The battery in our desk robot needs holding down, and the same piece should carry the circuit board above it. Heights are from the desk; x runs along the cells, y across; mm.

The pack is two round cells side by side, 67 × 37.2 × 18.6, lying on a steel plate at z = 6.2. Foam 38 × 30 × 2.5 goes on top of it and should be squeezed to 1.75. Four bosses in the base, 5.8 in diameter at their tops, stand at (±19.5, ±24.6), z = 11.5, and take 2.9 mm screws.

The board's underside is at z = 30.3. It is 1.6 thick, and its 2.2 × 6.5 mm screws are at (23, 0), (23, −17), (−23, 17) and (−23, −17), and no screw point may ever reach a cell. Speaker boxes limit the room to x = ±30 above z = 25.

The pack weighs 95 g; a hard jerk makes that 4 N. Make 3,000 a year.

Four newtons is little, so a thin ABS arch does the job: 1.6 mm walls over the pack, with 0.15 mm clearance a side at the top. Its underside lies at z = 26.55, which squeezes the foam to 1.75 mm.

The feet are cups that drop over the base's bosses and seat on their tops at z = 11.5. The walls end at 6.6, clear of the steel plate, so the clamp rests only on its screws' seats.

Four bosses raise the board to z = 30.3. Their holes are blind, 5.45 mm deep, with plastic left below to keep the points off the cells. The boss bottoms dip to z = 23.9, under the pack's top. They fit because the board's screws lie over the valley between the cells and beyond their crowns.

The clamp is moulded in one piece. The open ends lean 3°, so core and cavity can shut on each other without a slide.

The part in CadQuery (millimetres):

```python
"""Battery clamp."""

import math
import cadquery as cq

DRAFT = 0.6
SHUT_OFF = 3                        # the draft of edges where the mould's halves slide shut on each other
SMALL, LARGE = 2.2, 2.9             # thread-forming screws for boards and for structure
PILOT = {SMALL: 1.8, LARGE: 2.4}    # at the mouth
CLEAR = {SMALL: 2.4, LARGE: 3.2}
BOSS = {SMALL: 4.4, LARGE: 5.8}
FLOOR_Z = 3.2
BALLAST = (66, 59, 3)
PACK = (67, 37.2, 18.6)             # two 18650 cells side by side
CLAMP_X, CLAMP_Y, CLAMP_FOOT_Z, CLAMP_T = 19.5, 24.6, 11.5, 1.6
PACK_FOAM = (38, 30, 2.5)
BODY_BOARD_Z = 30.3
BODY_BOARD_HOLES = (46, 34)
SOFT = 0.7                          # foam is drawn free, and squeezed to this share of its thickness
BOTH = (1, -1)


def slope(length, angle=DRAFT):
    return abs(length) * math.tan(math.radians(angle))


def corners(x, y):
    return [(a * x, b * y) for a in BOTH for b in BOTH]


def studs(z, spots, d, length, draft=DRAFT):
    """Drafted round bosses or pockets; d at the far end. A negative length goes down."""
    root = d + 2 * slope(length, draft)
    stud = cq.Solid.makeCone(root / 2, d / 2, abs(length), dir=cq.Vector(0, 0, length))
    return cq.Workplane("XY", origin=(0, 0, z)).pushPoints(spots).eachpoint(stud, True)


def pilots(z, spots, screw, depth):
    """Drafted holes for thread-forming screws."""
    return studs(z, spots, PILOT[screw] - 2 * slope(depth), -depth)


CLAMP_SCREWS = corners(CLAMP_X, CLAMP_Y)
BALLAST_TOP = FLOOR_Z + BALLAST[2]
PACK_TOP = BALLAST_TOP + PACK[2]
CLAMP_Z0, CLAMP_Z = BALLAST_TOP + 0.4, PACK_TOP + PACK_FOAM[2] * SOFT  # the clamp seats on its bosses, clear of the ballast
BODY_BOARD_SCREWS = [(BODY_BOARD_HOLES[0] / 2, 0), *corners(BODY_BOARD_HOLES[0] / 2, BODY_BOARD_HOLES[1] / 2)[1:]]


def clamp_arch(wall=0.0):
    """The tunnel over the pack, or what lies `wall` outside it. Its open ends lean, for the core to shut on the cavity."""
    def leaning(half, top, angle):
        foot = half + slope(top - CLAMP_Z0, angle)
        return [(-foot, CLAMP_Z0), (foot, CLAMP_Z0), (half, top), (-half, top)]

    ends = (
        cq.Workplane("XZ", origin=(0, PACK[1], 0))
        .polyline(leaning(BODY_BOARD_HOLES[0] / 2 + 2.5, BODY_BOARD_Z, SHUT_OFF)).close()
        .extrude(2 * PACK[1])
    )
    return (
        cq.Workplane("YZ", origin=(-PACK[0] / 2, 0, 0))
        .polyline(leaning(PACK[1] / 2 + 0.15 + wall, CLAMP_Z + wall, 1)).close()
        .extrude(PACK[0])
        .edges("|X").edges(">Z").fillet(CLAMP_T / 2 + wall)
        .intersect(ends)
    )


clearance = (
    cq.Workplane("XY", origin=(0, 0, CLAMP_FOOT_Z))
    .pushPoints(CLAMP_SCREWS).circle(CLEAR[LARGE] / 2).extrude(2)
)

result = (
    clamp_arch(CLAMP_T)
    .union(studs(CLAMP_Z0, CLAMP_SCREWS, 9, CLAMP_FOOT_Z + CLAMP_T - CLAMP_Z0, draft=1))
    .cut(clamp_arch())
    .cut(studs(CLAMP_Z0, CLAMP_SCREWS, BOSS[LARGE] + 0.3, CLAMP_FOOT_Z - CLAMP_Z0))
    .cut(clearance)
    .union(studs(CLAMP_Z, BODY_BOARD_SCREWS, BOSS[SMALL], BODY_BOARD_Z - CLAMP_Z))
    .union(studs(CLAMP_Z, BODY_BOARD_SCREWS, BOSS[SMALL] + 0.2, -2.65))
    .cut(pilots(BODY_BOARD_Z, BODY_BOARD_SCREWS, SMALL, 5.45))  # blind, to keep the points off the cells
)
```
